When the canister of our pool vacuum is off, the pump's inlet is exposed. Design a guard that keeps fingers out, lets 50 L/min through with little loss, and also traps the canister's rubber seal.

Datum is the pump casing's front face and the shaft axis, forward positive.

- Casing: inlet dish open to 54 mm radius; six 2.9 mm screws at 60 mm radius, every 60 degrees.
- Seal: ends at the datum, from 65.4 to 67 mm radius there; the guard must back it.
- Canister: slides over with an inside radius of 67.4 mm.
- Filter: a round foam pad, 22 mm across and 8 mm thick, is stuck to the guard's middle and presses on the filter with about 12 N. The filter's feet come to 3.8 mm from the datum, at 51 to 57 mm radius.

Expect chlorinated water, sun and rough hands. Annual quantity is 50,000.

A flat slotted disc covers all of this, moulded in ASA for sun and chlorine.

It is 134 mm across, so it backs the seal to its full 67 mm radius and stays 0.4 mm inside the canister. The plate is 2.3 mm thick, which leaves 1.5 mm to the filter's feet. A rim 5 mm high stiffens its edge, outside those feet.

Eighteen radial slots, 4 mm wide and 32 mm long, lie between 15 and 47 mm radius, over the open dish. Fingers cannot enter a 4 mm gap. Together the slots open about 2,240 mm², so 50 L/min passes at under 0.4 m/s and the loss is small. Radial slots also leave straight ribs, which carry the pad's 12 N out to the screws; the narrowest are about 1.9 mm wide, near the middle.

A low ring with a 23 mm bore locates the foam pad and shields its edge. Six 3.2 mm holes take the casing's screws.

The part in FreeCAD (millimetres):

```python
"""Inlet guard. Keeps the canister's seal in its groove and fingers out of the pump."""

import FreeCAD as App
import Part
from FreeCAD import Vector

Z = Vector(0, 0, 1)
CLEAR_D = 3.2
GUARD_R = 67
GUARD_T = 2.3
GUARD_L = 5
PUMP_SCREW_R = 60
PUMP_SCREWS = range(0, 360, 60)
CUSHION_D = 22


def turn(points):
    """Revolves (along, radius) points about the Z axis."""
    corners = [Vector(radius, 0, along) for along, radius in points]
    profile = Part.Face(Part.makePolygon(corners + corners[:1]))
    return profile.revolve(Vector(0, 0, 0), Z, 360)


def slot(start, end, width):
    """A round-ended slot along X, from start to end overall, as deep as the plate."""
    r = width / 2
    x1, x2 = start + r, end - r
    wire = Part.Wire([
        Part.LineSegment(Vector(x1, -r, 0), Vector(x2, -r, 0)).toShape(),
        Part.Arc(Vector(x2, -r, 0), Vector(end, 0, 0), Vector(x2, r, 0)).toShape(),
        Part.LineSegment(Vector(x2, r, 0), Vector(x1, r, 0)).toShape(),
        Part.Arc(Vector(x1, r, 0), Vector(start, 0, 0), Vector(x1, -r, 0)).toShape(),
    ])
    return Part.Face(wire).extrude(Vector(0, 0, GUARD_T))


guard = turn([(0, 0), (0, GUARD_R), (GUARD_L - 1, GUARD_R - 0.1), (GUARD_L, GUARD_R - 0.9), (GUARD_L, GUARD_R - 2), (GUARD_T, GUARD_R - 2.2), (GUARD_T, 0)])
r = CUSHION_D / 2 + 0.5  # a rim round the foam pad
rim = turn([(GUARD_T, r), (GUARD_L, r + 0.1), (GUARD_L, r + 1.4), (GUARD_T, r + 1.5)])
guard = guard.fuse(rim).removeSplitter()

opening = slot(31 - 16, 31 + 16, 4)
screw_hole = Part.makeCylinder(CLEAR_D / 2, GUARD_T, Vector(0, PUMP_SCREW_R, 0))
cuts = [opening.rotated(Vector(0, 0, 0), Z, angle) for angle in range(0, 360, 20)]
cuts += [screw_hole.rotated(Vector(0, 0, 0), Z, angle) for angle in PUMP_SCREWS]
guard = guard.cut(cuts)

result = guard
Part.show(result)
```
